This is the middle layer of a small helicopter servo's case, and it must draw heat from the motor: 0.9 W for good, 8 W for moments. With the origin at the centre of its underside, it continues a 23 × 12 mm outline up to z 9.7, passes 1.2 mm screws at (±9.9, ±4.4), and holds an upright motor, 8 mm across, at x −5.7 from z 0.6 upward, whose two leads leave sideways toward +x between z 0.6 and 1.2. Corner spigots 0.8 mm high enter from the layers above and below within 20.9 × 9.9 mm, a sensor at x 5.7 reaches down to z 9.1 with wires below it, and an 18.8 × 9.4 mm circuit board, its corners cut off at 45° by 2.9 mm, with 0.1 mm of film on its back must rest with that film at z 0.4. The lead's soft strain relief, 5.4 mm wide, hooks up behind the end wall at x 10.5 to z 1.0, of which 0.1 mm is squeeze; 30,000 are needed a year.

Heat decides the material, and a section that is nearly constant over the height decides the process: a 6063-T6 extrusion, sawn and milled at both ends to 9.7 mm.

The motor seat is 8.2 mm across, which leaves 0.1 mm all round for heat-conducting adhesive. It wraps about 220° of the can and is open toward the end wall. A 0.3 mm lead-in guides the motor in from below, and a slot 2 mm wide lets its leads out under the seat's wall.

The seat's wall and two ribs at x 5.7 end 0.4 mm above the underside, so they are the board's ledges. The ribs stop at z 8.8, clear of the sensor.

Walls are extruded 1.2 mm thick and milled to 1.0 mm where the spigots enter, in recesses 0.9 mm deep. Their corners have a 1 mm radius, which a small end mill can cut. The screws run in grooves in the corners of the section, so no hole is drilled.

CAD program (CadQuery, mm):

```python
"""Mid case."""

import cadquery as cq

LENGTH = 23
WIDTH = 12
CORNER = 1.0
WALL = 1.0
ROOM_L, ROOM_W, ROOM_CORNER = LENGTH - 2 * WALL, WIDTH - 2 * WALL, 0.4
MID_H = 9.7
SCREW_X, SCREW_Y = 9.9, 4.4
SCREWS = [(sx * SCREW_X, sy * SCREW_Y) for sx in (-1, 1) for sy in (-1, 1)]
SCREW_CLEAR = 1.4
RECESS = 0.9
MODULE = 0.3
THIRD_PINION, OUTPUT_WHEEL = 9, 29  # teeth; this part takes only the gears' centre distance, which places the motor
CENTRES = MODULE * (THIRD_PINION + OUTPUT_WHEEL) / 2
OUTPUT_X = 5.7
PIN_X = OUTPUT_X - CENTRES
MOTOR_X = PIN_X - CENTRES
GROOVE_W = 2
MOTOR_SEAT, MOTOR_WALL, SEAT_LEAD = 8.2, 1.0, 0.3  # heat-conducting adhesive fills the gap round the motor
SEAT_OPEN_X = MOTOR_X - 2
WALL_STOCK, RECESS_CORNER, END_RECESS_L = 0.2, 1.0, 3.2  # the walls are extruded thicker, and milled where spigots enter
LEDGE_Y, REBATE, WIRE_WAY_H = 3.6, 0.4, 1.4


def mid_section(seat):
    """The extrusion: a motor seat that is open toward the end, a pocket with two ledges, and a port in each corner."""
    long, wide = ROOM_L - 2 * WALL_STOCK, ROOM_W - 2 * WALL_STOCK
    pocket_x = 2 * MOTOR_X - SEAT_OPEN_X + 1
    motor_room = (
        cq.Workplane("XY")
        .moveTo((SEAT_OPEN_X - long / 2) / 2, 0)
        .rect(long / 2 + SEAT_OPEN_X, wide)
        .extrude(MID_H)
        .union(cq.Workplane("XY").moveTo(MOTOR_X, 0).circle(seat / 2).extrude(MID_H))
        .edges("|Z")
        .filter(lambda e: e.Center().x < SEAT_OPEN_X + 0.01)
        .fillet(ROOM_CORNER)
    )
    ledges = (
        cq.Workplane("XY")
        .pushPoints([(OUTPUT_X, LEDGE_Y + WIDTH / 4), (OUTPUT_X, -LEDGE_Y - WIDTH / 4)])
        .rect(WALL, WIDTH / 2)
        .extrude(MID_H)
        .edges("|Z")
        .fillet(0.45)
    )
    pocket = (
        cq.Workplane("XY")
        .moveTo((pocket_x + long / 2) / 2, 0)
        .rect(long / 2 - pocket_x, wide)
        .extrude(MID_H)
        .cut(cq.Workplane("XY").moveTo(MOTOR_X, 0).circle(MOTOR_SEAT / 2 + MOTOR_WALL).extrude(MID_H))
        .cut(ledges)
        .edges("|Z")
        .filter(lambda e: abs(e.Center().y) > wide / 2 - 0.01)
        .fillet(ROOM_CORNER)
    )
    ports = cq.Workplane("XY").pushPoints(SCREWS).circle(SCREW_CLEAR / 2).extrude(MID_H)
    return (
        cq.Workplane("XY")
        .rect(LENGTH, WIDTH)
        .extrude(MID_H)
        .edges("|Z")
        .fillet(CORNER)
        .cut(motor_room)
        .cut(pocket)
        .cut(ports)
    )


case = mid_section(MOTOR_SEAT)
for height, depth in ((MID_H, -RECESS), (0, REBATE)):  # recess for the deck, rebate for the board
    case = case.cut(
        cq.Workplane("XY", origin=(0, 0, height))
        .rect(ROOM_L, ROOM_W)
        .extrude(depth)
        .edges("|Z")
        .fillet(RECESS_CORNER)
    )
case = case.cut(  # recesses for the bottom cover
    cq.Workplane("XY")
    .rarray(ROOM_L - END_RECESS_L, 1, 2, 1)
    .rect(END_RECESS_L, ROOM_W)
    .extrude(RECESS)
    .edges("|Z")
    .fillet(RECESS_CORNER)
)
case = case.cut(  # lead-in for the motor
    cq.Workplane(
        obj=cq.Solid.makeCone(
            MOTOR_SEAT / 2 + SEAT_LEAD, MOTOR_SEAT / 2, SEAT_LEAD, pnt=cq.Vector(MOTOR_X, 0, REBATE)
        )
    )
)
case = case.cut(  # way for the motor's leads
    cq.Workplane("XY", origin=(MOTOR_X + MOTOR_SEAT / 2, 0, 0))
    .box(3 * MOTOR_WALL, GROOVE_W, WIRE_WAY_H, centered=(True, True, False))
)

result = case
```
